Now and then a cam lets this lever drop 11° to put a pool cleaner's reversing leg on the floor. From the middle of its 4 mm pivot pin, another lever fills the pin out to 30 mm on both sides; at 31.7 mm to the right, seen from in front of the cleaner, a 17 N spring of 11 mm diameter pushes up 14 mm forward and 13.5 mm below, and a 4 mm wide cam of 11 mm radius, with a flat 7 mm from its centre, turns 19.7 mm aft and 12 mm below, while on the left a 4 x 10 mm pin for the leg, grooved over half its length, belongs 40 mm aft and 3 mm below, the leg's near face being 35.8 mm out. Any link across must pass between an 11 mm tube, centred 14 mm forward and 8 mm below, and a wall 8.5 mm aft at 15 mm below; 30,000 a year, under water.

Spring and cam act on the right and the leg on the left, so the lever is two arms joined by a tie that carries torsion. The spring gives 17 N x 14 mm = 238 N mm.

The tie is a tube 9 mm outside and 5 mm inside, where this makes only 1.8 MPa; it is there for stiffness. It sits 1 mm aft and 15 mm below the pivot, the free place between the other lever's tube and the wall. It moves away from the wall as the lever drops.

The arms are 3.3 mm thick and start 30 mm out. The right one has a flat face 1 mm below the pivot that rides on the cam, and a tongue that hangs into the spring's coil. The left one ends in a boss bored 3.96 mm, which grips the leg's pin.

Glass-filled PP is stiff and does not swell in water. It does creep, which slackens a smooth press fit, so the pin's grooved half, with its raised edges, goes into the boss. Slides core the tube and the bores.

The part in CadQuery (millimetres):

```python
"""Reverse lever. The right arm rides on the cam and seats the spring; the left one carries the reversing leg's pin.
The origin is in the middle of the pivot pin: x aft, y up, z to the right as seen from in front of the cleaner."""

from math import atan2, degrees, hypot, radians, tan
import cadquery as cq

WALL = 2.5
DRAFT = 0.6  # ribs, bores and hidden walls
PLAY = 0.3  # on the diameter of moulded running fits
FILLED_PRESS = 0.04
RIM_Z = 6
SIDE_PLAY = 0.4
HOUSING_W = 32
ROTOR_Y = 10
ROTOR_Z = 42
BUSH_L = 8
BUSH_FLANGE_T = 1
SPACER_T = 1.6
THROW = 1.5
ECCENTRIC_L = 6.6
DISC_T = 3
LEG_T = 4
SLOT_AT = (13, -15)
LEVER_Y = -43
LEVER_Z = 35
LEVER_HUB_D = 10
REVERSE_X = 30
REVERSE_T = 3.3
PIN_D = 4
PIVOT_PIN_L = 70
PIN_BOSS_D = 7.6
REVERSE_PARK = 3.5
TIE_D = 9
TIE_BORE = 5
TIE_AT = (1, -15)
FOLLOWER_L = 30
SPRING_D = 11
SPRING_L = 10
SPRING_ARM = 14
SHELF_T = 3
SEAT_W = 8
SEAT_H = 3
CAM_Z = 23
CAM_HIGH = 11
BASE_Z = RIM_Z + WALL
DUCT = HOUSING_W / 2
BOSS_X = DUCT + BUSH_L - BUSH_FLANGE_T
ECCENTRIC_X = BOSS_X + PLAY
WORM_X = ECCENTRIC_X + ECCENTRIC_L + DISC_T
BACK_LEG_X = WORM_X + SPACER_T + ECCENTRIC_L / 2
SHELF_Z = BASE_Z + SHELF_T


def slope(degrees_):
    return tan(radians(degrees_))


def waisted(d, length):
    """A bore along z that two core pins form, narrowest where they meet."""
    mouth = d / 2 + length / 2 * slope(DRAFT)
    return (
        cq.Workplane("XZ")
        .polyline([(0, -length / 2), (mouth, -length / 2), (d / 2, 0), (mouth, length / 2), (0, length / 2)])
        .close()
        .revolve(360, (0, 0, 0), (0, 1, 0))
    )


REVERSE_PIN = (
    ROTOR_Y - LEVER_Y - SLOT_AT[0],
    ROTOR_Z - LEVER_Z + THROW + SLOT_AT[1] + REVERSE_PARK,
)
SPRING_SEAT = (-SPRING_ARM, SHELF_Z + SPRING_L - LEVER_Z)
REVERSE_FACE = CAM_Z - LEVER_Z + CAM_HIGH


def between_arms(half, waist):
    """The room between a lever's arms; it widens both ways from its cross bar."""
    far = 100
    right = [(waist - far, half + far * slope(DRAFT)), (waist, half), (waist + far, half + far * slope(DRAFT))]
    return (
        cq.Workplane("XZ")
        .polyline([(x, -z) for x, z in right] + right[::-1])
        .close()
        .extrude(far, both=True)
    )


def spring_seat():
    """A tongue that hangs into a spring's coil."""
    return [(-SEAT_W / 2, 1), (-SEAT_W / 2, 0), (0.8 - SEAT_W / 2, -SEAT_H), (SEAT_W / 2 - 0.8, -SEAT_H), (SEAT_W / 2, 0), (SEAT_W / 2, 1)]


def pin_boss(at, start, end):
    """Round a leg's pin, from one z to another."""
    return (
        cq.Workplane("XY", origin=(0, 0, start))
        .moveTo(*at)
        .circle(PIN_BOSS_D / 2 - 0.1)
        .extrude(end - start, taper=DRAFT)
    )


hub, tie, tip = LEVER_HUB_D / 2, TIE_AT, PIN_BOSS_D / 2
shoulder = (SPRING_SEAT[0] - SPRING_D / 2, SPRING_SEAT[1])
tie_l, tie_angle = hypot(*tie), degrees(atan2(tie[1], tie[0]))
pin_l, pin_angle = hypot(*REVERSE_PIN), degrees(atan2(REVERSE_PIN[1], REVERSE_PIN[0]))

follower = [
    shoulder,
    (tie[0], shoulder[1]),
    (0, REVERSE_FACE),
    (FOLLOWER_L, REVERSE_FACE),
    (FOLLOWER_L, REVERSE_FACE + 3),
    (0, hub - 0.2),
    (0.5 - hub, 1),
    (shoulder[0], shoulder[1] + 2),
]
seat = spring_seat()
right_profile = (
    cq.Sketch()
    .push([(0, 0), tie])
    .circle(hub)
    .reset()
    .push([(tie[0] / 2, tie[1] / 2)])
    .rect(tie_l, PIN_BOSS_D, tie_angle)
    .reset()
    .polygon(follower + follower[:1])
    .push([SPRING_SEAT])
    .polygon(seat + seat[:1])
    .reset()
    .clean()
)
right_arm = (
    cq.Workplane("XY", origin=(0, 0, REVERSE_X))
    .placeSketch(right_profile)
    .extrude(REVERSE_T, taper=DRAFT)
)

left_arm = (
    cq.Workplane("XY", origin=(0, 0, -REVERSE_X))
    .pushPoints([(0, 0), tie])
    .circle(hub)
    .extrude(-REVERSE_T, taper=DRAFT)
    .moveTo(tie[0] / 2, tie[1] / 2)
    .slot2D(tie_l + PIN_BOSS_D, PIN_BOSS_D, tie_angle)
    .extrude(-REVERSE_T, taper=DRAFT)
    .moveTo(REVERSE_PIN[0] / 2, REVERSE_PIN[1] / 2)
    .slot2D(pin_l + 2 * tip, 2 * tip, pin_angle)
    .extrude(-REVERSE_T, taper=DRAFT)
    .union(pin_boss(REVERSE_PIN, -REVERSE_X - REVERSE_T, LEG_T / 2 + SIDE_PLAY - BACK_LEG_X))
)

cross_bar = (
    cq.Workplane("XY")
    .circle(TIE_D / 2)
    .extrude(REVERSE_X + 0.1, both=True)
    .union(cq.Workplane("XY").box(WALL, TIE_D + 1.6, TIE_D))  # a pad for the gate
    .translate((*tie, 0))
)

lever = (
    right_arm.union(left_arm)
    .cut(between_arms(REVERSE_X, tie[0]))
    .union(cross_bar)
    .cut(waisted(TIE_BORE, 2 * (REVERSE_X + REVERSE_T)).translate((*tie, 0)))
    .cut(cq.Workplane("XY").circle(PIN_D / 2 + 0.1).extrude(PIVOT_PIN_L / 2, both=True))
    .cut(
        cq.Workplane("XY")
        .moveTo(*REVERSE_PIN)
        .circle((PIN_D - FILLED_PRESS) / 2)
        .extrude(BACK_LEG_X, both=True)
    )
)

result = lever
```
